The first gear of a small servo sits on the motor's shaft. Heights in millimetres from the deck through which the shaft rises:

- The shaft is 2 across with a lightly knurled end, 2.02 over the knurl, from 0 to 1.7.
- It drives a brass wheel of 48 teeth, module 0.3, 20°, shift −0.4, 9 away, teeth from 0.45 to 1.45, each thinned by 0.03. The ratio is 4:1.
- The motor's seat is moulded, so the centres vary; the mesh needs 0.06 of backlash.
- It turns in a plastic bore 4.9 across, closed at 2.0, and must not touch it.
- Motor: 21,200 rpm unloaded, 11.5 N·mm at stall, reversing all the time.
- Greased once, at assembly.
- 20,000 a year, for a product under steady price pressure.

The load is small: 11.5 N·mm at a radius of 1.8 mm is 6.4 N. With a pinion of free-cutting brass, the flank pressure against the brass wheel would be about 500 MPa at stall, just below first yield. Brass would therefore be strong enough, and it turns and hobs quickly. But it is the wrong metal against a brass wheel: brass on brass scuffs and wears, and this mesh runs at up to 4 m/s, reverses all the time and is greased only once, while each pinion tooth works four times as often as a wheel tooth. The pinion is therefore of free-cutting steel, 11SMnPb30, which cuts more slowly than brass but faster than other steels. As steel is stiffer, the pressure at stall is about 575 MPa, a little past first yield in the brass wheel, but below the 620 MPa, twice its yield strength, at which it would go on yielding.

Twelve teeth give the 4:1. A shift of +0.4 avoids undercut and raises the root circle to 3.09 mm, which leaves 0.54 mm of metal round the shaft for the press. The tips come to 4.44 mm, 0.23 mm clear of the plastic.

Each tooth is thinned by 0.03 mm, half the backlash asked for. The pinion is 1.7 mm long for a 1 mm wheel, so the mesh stays full if the pinion sits a little high or low, and 0.3 mm remains above it. A 0.1 mm chamfer starts the bore on the knurl.

The model, in CadQuery:

```python
"""Motor pinion, of free-cutting steel 11SMnPb30: brass would scuff on the brass wheel."""

import math
import cadquery as cq

BACKLASH = 0.012
MOTOR_BACKLASH = 0.03
PRESSURE_ANGLE = 20


class Gear:
    def __init__(self, module, teeth, shift, thinned=BACKLASH, topped=0):
        self.module = module
        self.teeth = teeth
        self.shift = shift
        self.thinned = thinned
        self.topped = topped


MOTOR_PINION = Gear(0.3, 12, 0.4, MOTOR_BACKLASH)
EDGE = 0.1
MOTOR_PINION_L = 1.7
MOTOR_SHAFT_D = 2


def tip_d(gear):
    return gear.module * (gear.teeth + 2 + 2 * gear.shift) - 2 * gear.topped


def root_d(gear):
    return gear.module * (gear.teeth - 2.5 + 2 * gear.shift)


def teeth(gear):
    """Involute teeth with round roots, the first on +X."""
    angle = math.radians(PRESSURE_ANGLE)
    base = gear.module * gear.teeth / 2 * math.cos(angle)
    root, tip = root_d(gear) / 2, tip_d(gear) / 2
    start, pitch = max(base, root + 0.45 * gear.module), 2 * math.pi / gear.teeth
    at_base = (math.pi / 2 + 2 * gear.shift * math.tan(angle) - gear.thinned / gear.module) / gear.teeth + math.tan(angle) - angle

    def polar(r, turn):
        return (r * math.cos(turn), r * math.sin(turn))

    def flank(r, tooth, side):
        roll = math.acos(min(base / r, 1))
        return polar(r, tooth * pitch + side * (at_base - math.tan(roll) + roll))

    radii = [start + (tip - start) * share for share in (0, 0.15, 0.4, 0.7, 1)]
    outline = cq.Workplane("XY").moveTo(*flank(start, 0, -1))
    for k in range(gear.teeth):
        outline = (
            outline
            .spline([flank(r, k, -1) for r in radii[1:]], includeCurrent=True)
            .threePointArc(polar(tip, k * pitch), flank(tip, k, 1))
            .spline([flank(r, k, 1) for r in radii[-2::-1]], includeCurrent=True)
            .threePointArc(polar(root, (k + 0.5) * pitch), flank(start, k + 1, -1))
        )
    return outline.close()


result = (
    teeth(MOTOR_PINION)
    .extrude(MOTOR_PINION_L)
    .faces("<Z")
    .workplane(origin=(0, 0, 0))
    .cskHole(MOTOR_SHAFT_D, MOTOR_SHAFT_D + 2 * EDGE, 90)
)
```
